A robot's lifting mast stands on a cross member and is held by one of these on its left and one on its right, two a year. From the point where the mast's centreline meets the cross member's top, the mast's flat sides lie 16 mm to left and right, each with 3.7 mm holes 8 and 24 mm up, and the 32 mm deep top has 3.7 mm holes 32 mm to left and right, 8 mm ahead of the centreline and 8 mm behind it. If the lift's winch stalls, its cord drags the mast backward and each foot takes about 7 N m; the club's screws are 6-32, and the robot is used indoors.

The foot has to join a level face to an upright one and resist tipping fore and aft. I use a U of 3 mm steel S355MC, cut by laser and bent twice, with a 2 mm inner radius, then zinc-plated. It is 32 mm across, so with its middle over the cross member's holes one flange lies exactly against the mast's side. The U is symmetrical, so the same piece serves left and right.

The two screws in the flange are 16 mm apart. At 7 N m each carries about 7 / 0.016 = 440 N, and the hole's edge sees 440 / (3.5 x 3) = 42 MPa. The mast and the cross member are 2 mm thick and the nuts 3.5 mm high, so the screws must be at least 3 + 2 + 3.5 = 8.5 mm long: I take 6-32 x 3/8 inch, which is 9.5 mm.

The web is the weak spot. Tipped backward, the foot turns on its rear edge, 21.5 mm behind the web's front screw, which holds it down with 7 / 0.0215 = 330 N. That screw stands 11 mm from the flange's bend and 5.5 mm from the web's front edge, so its pull spreads over about 11 + 5.5 = 16.5 mm of the bend, and the web sees 6 x 330 x 11 / (16.5 x 3 x 3) = 150 MPa. S355MC yields at 355 MPa, so the foot springs back after a stall. In a 2 mm sheet the bend would start 12 mm from the screw, and the web would see 6 x 330 x 12 / (17.5 x 2 x 2) = 340 MPa. Aluminium 5052-H32 yields at about 190 MPa and could stay bent; steel of the same 2 mm that yields at 355 MPa would barely hold.

Flanges 28 mm high leave about 2 mm of metal above the upper hole. The piece is 27 mm wide, inside the 32 mm top, and the flanges end in half circles. Web and flanges carry the full ring of eight holes. The lowest hole in each flange starts about 1 mm from the bend, which would draw it oval, so it is cut 3 mm wide and drilled to 3.7 mm after bending.

The model, in CadQuery:

```python
"""Mast foot.

The origin is the middle of its underside, on the cross member's top, 32 mm to the left or right of the mast's centreline.
X runs forward, Y to the left, Z up.
"""

import cadquery as cq

PITCH = 16
LARGE_HOLE = 8
SMALL_HOLE = 3.7  # clears a 6-32 screw
RING = 8  # radius of the circle of small holes
SHEET = 3  # steel S355MC: 2 mm aluminium could stay bent after a stall of the winch
BEND = 2  # inner radius
CHANNEL = 32
FLAT_W = 27
C_TIP = 12  # rosette of a C bracket to the tip of its flange


def small_and_large_holes(workplane, depth):
    return (
        workplane.circle(LARGE_HOLE / 2)
        .polarArray(RING, 0, 360, 8)
        .circle(SMALL_HOLE / 2)
        .extrude(depth, both=True)
    )


def c_bracket(span):
    tip = PITCH + C_TIP
    inside = (
        cq.Workplane("XY", origin=(0, 0, SHEET))
        .box(FLAT_W, span - 2 * SHEET, tip, centered=(True, True, False))
        .edges("|X and <Z")
        .fillet(BEND)
    )
    web_holes = small_and_large_holes(cq.Workplane("XY"), SHEET)
    flange_holes = small_and_large_holes(cq.Workplane("XZ", origin=(0, 0, PITCH)), span)
    return (
        cq.Workplane("XZ")
        .moveTo(-FLAT_W / 2, 0)
        .lineTo(FLAT_W / 2, 0)
        .lineTo(FLAT_W / 2, tip - FLAT_W / 2)
        .threePointArc((0, tip), (-FLAT_W / 2, tip - FLAT_W / 2))
        .close()
        .extrude(span / 2, both=True)
        .edges("|X and <Z")
        .fillet(BEND + SHEET)
        .cut(inside)
        .cut(web_holes)
        .cut(flange_holes)
    )


result = c_bracket(CHANNEL)
```
